Each mower has two ultrasonic sensors that look forward from small hoods on its shoulders. Design the front that closes a hood and holds the sensor. That makes 40,000 a year.

Datum: the sensor's axis, and the rear face of the slot described below as z = 0, with z forward; mm.
- Sensor: 16 across, 10 long, its front at z = 2.2. It sits in a soft rubber sleeve, 19.5 across when free, from z = 0.8 back to -9. Nothing hard may touch the sensor, or it hears its own ringing.
- Hood: ribs at both sides form a slot 2.4 wide. They reach from the roof down to 8 above the axis, and leave 24.4 free between them. The inside is 28.5 wide at the foot and 26 at the top. The roof is 14.8 above the axis.
- Shell: its floor is 20 below the axis.

This part is pushed up into the hood, which is then lowered onto the shell and fixed. Expect sun, rain and hose jets.

The slot takes a plate, so the part is a 2.2 mm plate with 0.2 mm to spare. It tapers from 28 mm wide at the foot to 25.6 mm at the top to follow the hood, and fills the height between floor and roof to within 0.3 mm. Hood and shell trap it without screws. Below its rounded corners the hood's ribs overlap the plate by 0.7 to 0.8 mm a side, and it has only 0.2 to 0.25 mm of play to either side, so it can't slip out of them. A plate 0.6 mm narrower would have about 0.5 mm of play against 0.3 to 0.5 mm of overlap, and could come out on one side.

The hood's ribs hold only the top of the plate, which would leave its foot free to swing. Two ribs on its back therefore run from floor to roof, and reach 8.8 mm back, as far as the tube. If the plate tips, they meet the floor or the roof. The play in height and the ribs' draft come to 0.4 mm, over the 11 mm from the plate's front to the ribs' ends, so it can tip by little more than 2 degrees either way. That is little beside a sound beam tens of degrees wide. The ribs stand 9.5 mm to either side of the axis, where they pass between the hood's ribs and leave the middle free for the sensor's lead. They are 1.3 mm thick, about 0.6 of the plate, to keep sink marks on the front faint.

A tube behind the plate, 22.6 mm across, holds the rubber sleeve. Its 19 mm bore squeezes the sleeve by 0.25 mm all round, which grips the sensor. The bore widens slightly to the rear, where the sleeve goes in.

At the front the opening narrows to 17 mm. That leaves a 1 mm lip that stops the sleeve, and still clears the 16 mm sensor by 0.5 mm. A flared ring stands 1.4 mm proud round the opening.

ASA stands the sun, and the part is injection moulded, parted on the back of the plate.

The part in CadQuery (millimetres):

```python
"""Pod face."""

import math
import cadquery as cq

DRAFT = 1.0
POD_WALL = 2.2
POD_SEAT = 176
POD_TOP = 213
POD_FACE_T = 2.2
SENSOR_Z = 196
SENSOR_D, SENSOR_L, SLEEVE_D, BEZEL_D = 16, 10, 19, 26
RIB_Y, RIB_T = 9.5, 1.3


def tan(degrees):
    return math.tan(math.radians(degrees))


def peg(d, z0, z1, draft=DRAFT):
    """A drafted boss or core pin that is d across at z0 and narrows toward z1."""
    high = abs(z1 - z0)
    return cq.Workplane(
        obj=cq.Solid.makeCone(d / 2, d / 2 - high * tan(draft), high, cq.Vector(0, 0, z0), cq.Vector(0, 0, z1 - z0))
    )


def make_pod_face():
    """x points up and z forward; the origin is on the sensor's axis, at the back of the plate."""
    low, high, half = POD_SEAT - SENSOR_Z + 0.1, POD_TOP - POD_WALL - SENSOR_Z - 0.2, 14
    outline = (
        cq.Sketch()
        .polygon([(low, -half), (high, 1.2 - half), (high, half - 1.2), (low, half), (low, -half)])
        .vertices(">X")
        .fillet(2.6)
    )
    plate = cq.Workplane("XY").placeSketch(outline).extrude(POD_FACE_T, taper=DRAFT)
    sleeve = peg(SLEEVE_D + 3.6, 0, POD_FACE_T - SENSOR_L - 1)
    # Ribs from floor to roof, as deep as the tube, that keep the plate from tipping
    ribs = (
        cq.Workplane("XY")
        .workplane(invert=True)
        .pushPoints([((low + high) / 2, y) for y in (-RIB_Y, RIB_Y)])
        .rect(high - low, RIB_T)
        .extrude(SENSOR_L + 1 - POD_FACE_T, taper=0.5)
    )
    bezel = (
        cq.Workplane("XZ")
        .polyline([
            (SLEEVE_D / 2, POD_FACE_T),
            (BEZEL_D / 2 - 1.2, POD_FACE_T),
            (BEZEL_D / 2 - 1.6, POD_FACE_T + 1.4),
            (SLEEVE_D / 2 + 1.2, POD_FACE_T + 1.4),
        ])
        .close()
        .revolve(360, (0, 0), (0, 1))
    )
    return (
        plate.union(sleeve)
        .union(ribs)
        .union(bezel)
        .cut(peg(SLEEVE_D, 0.8, -12, -0.5))
        .cut(peg(SENSOR_D + 1, 0, 5, -DRAFT))
    )


result = make_pod_face()
```
